- Links an air cylinder's piston rod to the plate that it moves up and down on a sprue picker's arm.
- Datum: the plate's upper face, on the rod's axis.
- Plate: 12 mm thick, with a 9 mm hole; the underside is free for a nut.
- Rod above: thread M10 × 1.25 from 43 to 65 mm up, with a 5 mm lock nut on it.
- The arm runs on its own guide, so the rod may stand slightly out of line with the hole.
- The fitter sets the length by a few millimetres.
- Force: 245 N down, 206 N up, several times a minute.
- Yearly need: 400. Oil mist.

The rod's tip ends 43 mm above the plate, so the part is mainly a spacer with a thread at each end. I make it 58 mm long: the rod enters by 15 mm, and the lock nut still fits on the thread above. The M10 × 1.25 thread is cut 19 mm deep. The rod can go in 2 mm further before the lock nut runs out of thread, or come out by a few.

The lower end is an M8 stud, 24 mm long, through the 9 mm hole. Before its nut is tightened it can shift half a millimetre each way, so the rod isn't forced sideways against its seal. A relief of 6.2 mm under the shoulder lets it seat flat. There the 206 N pull is only 7 MPa.

Hexagon bar, 17 mm across flats, gives a spanner a hold anywhere along it. Free-cutting steel suits the low stress and the two threads, and the part is turned and zinc plated.

The part in CadQuery (millimetres):

```python
"""Rod coupler."""

import math

import cadquery as cq

COUPLER_AF, COUPLER_L, COUPLER_STUD = 17, 58, 24
STUD_D, STUD_CHAMFER = 8, 1
RELIEF_D, RELIEF_W = 6.2, 3
THREAD_D, THREAD_DEPTH, THREAD_PITCH = 10, 19, 1.25
THREAD_CORE = 8.8
THREAD_DRILLED = THREAD_DEPTH + 3 * THREAD_PITCH

# Threaded stud with a relief groove under the hexagon
shank = (
    cq.Workplane("XY", origin=(0, 0, -COUPLER_STUD))
    .circle(STUD_D / 2)
    .extrude(COUPLER_STUD - RELIEF_W)
    .faces("<Z")
    .edges()
    .chamfer(STUD_CHAMFER)
)
relief = cq.Workplane("XY").circle(RELIEF_D / 2).extrude(-RELIEF_W)

# Hexagon body, tapped from the top
coupler = (
    cq.Workplane("XY")
    .polygon(6, COUPLER_AF / math.cos(math.pi / 6))
    .extrude(COUPLER_L)
    .faces(">Z")
    .workplane(origin=(0, 0, COUPLER_L))
    .cboreHole(THREAD_CORE, THREAD_D, THREAD_DEPTH, THREAD_DRILLED)
    .union(relief)
    .union(shank)
)

result = coupler
```
